- Closes the light band across the bowed front of a mobile robot, between two corner lenses. White, with its front edge in view.
- Datum: x from the centreline, y from the wheel axle, front negative.
- The front follows a 1,250 mm radius, foremost at y −395. The lenses end at x ±145.
- Height available: 14.1 mm between a flat sheet and the cover, less 3 mm foam squeezed by about 30%.
- Two standoffs, 7.1 mm in diameter, pass through at (±118, −352).
- A socket bridge rises behind the front at x −82 to 51, with its face at y −351. A slit in the cover at x −92 to 51, y −377 to −370, must stay open below.
- Only the foam loads it.
- Quantity: 300 a year.

Two things push into this strip from behind, the socket bridge and the slit in the cover. A recess from x −96 to 96, forward to y −381, clears both, with 4 mm in front of the slit. It is symmetrical although the bridge is not.

What remains in front of the recess is a web 14 mm deep in the middle and about 10 mm at its ends. That is enough, as only foam presses on it. Outside the recess the strip runs back to y −344, where two 8 mm holes drop over the standoffs and locate it.

The front edge follows the body's radius, and the ends stop 0.3 mm short of the lenses. A height of 12 mm leaves the foam 2.1 mm.

ABS sheet is white throughout, so a routed edge can be seen unpainted. The router cuts bow, recess and holes without a tool of its own.

The part in build123d (millimetres):

```python
"""Front strip."""

import math
from build123d import *

SIDES = (1, -1)


def both(*points):
    """Each point on the left and on the right."""
    return [(side * x, y) for x, y in points for side in (SIDES if x else (1,))]


LENGTH, WIDTH, CORNER_R, BOW_R = 790, 560, 70, 1250
BAND_H = 12
BAND_HOLE = 8
FRONT_LENS = (145, -245)
BAND_GAP = 0.3
FRONT_STRIP_Y = -344
FRONT_SCREWS = both((118, -352))
SLIT_X = (-92, 51)
SLIT_Y = (-377, -370)


def plan(inset=0.0):
    """The body's outline: straight sides and rear, a bowed front, round corners."""
    x, bow_y, r = WIDTH / 2 - CORNER_R, BOW_R - LENGTH / 2, CORNER_R - inset
    turn = math.asin(x / (BOW_R - CORNER_R))
    front_y, rear_y = bow_y - (BOW_R - CORNER_R) * math.cos(turn), LENGTH / 2 - CORNER_R
    tip_x, tip_y = x + r * math.sin(turn), front_y - r * math.cos(turn)
    with BuildSketch() as outline:
        with BuildLine():
            ThreePointArc((-tip_x, tip_y), (0, inset - LENGTH / 2), (tip_x, tip_y))
            Line((x, rear_y + r), (-x, rear_y + r))
            for side in SIDES:
                RadiusArc((side * tip_x, tip_y), (side * (x + r), front_y), -side * r)
                Line((side * (x + r), front_y), (side * (x + r), rear_y))
                RadiusArc((side * (x + r), rear_y), (side * x, rear_y + r), -side * r)
        make_face()
    return outline.sketch


def patch(x0, y0, x1, y1, radius=0):
    """A rectangle between two corners."""
    with BuildSketch() as area:
        with Locations(((x0 + x1) / 2, (y0 + y1) / 2)):
            Rectangle(abs(x1 - x0), abs(y1 - y0))
        if radius:
            fillet(area.vertices(), radius)
    return area.sketch


with BuildPart() as strip:
    with BuildSketch():
        add(plan())
        add(patch(BAND_GAP - FRONT_LENS[0], -LENGTH, FRONT_LENS[0] - BAND_GAP, FRONT_STRIP_Y), mode=Mode.INTERSECT)
        add(patch(SLIT_X[0] - 4, SLIT_Y[0] - 4, 4 - SLIT_X[0], 0, 4), mode=Mode.SUBTRACT)
    extrude(amount=BAND_H)
    with Locations(FRONT_SCREWS):
        Hole(BAND_HOLE / 2)

result = strip.part
```
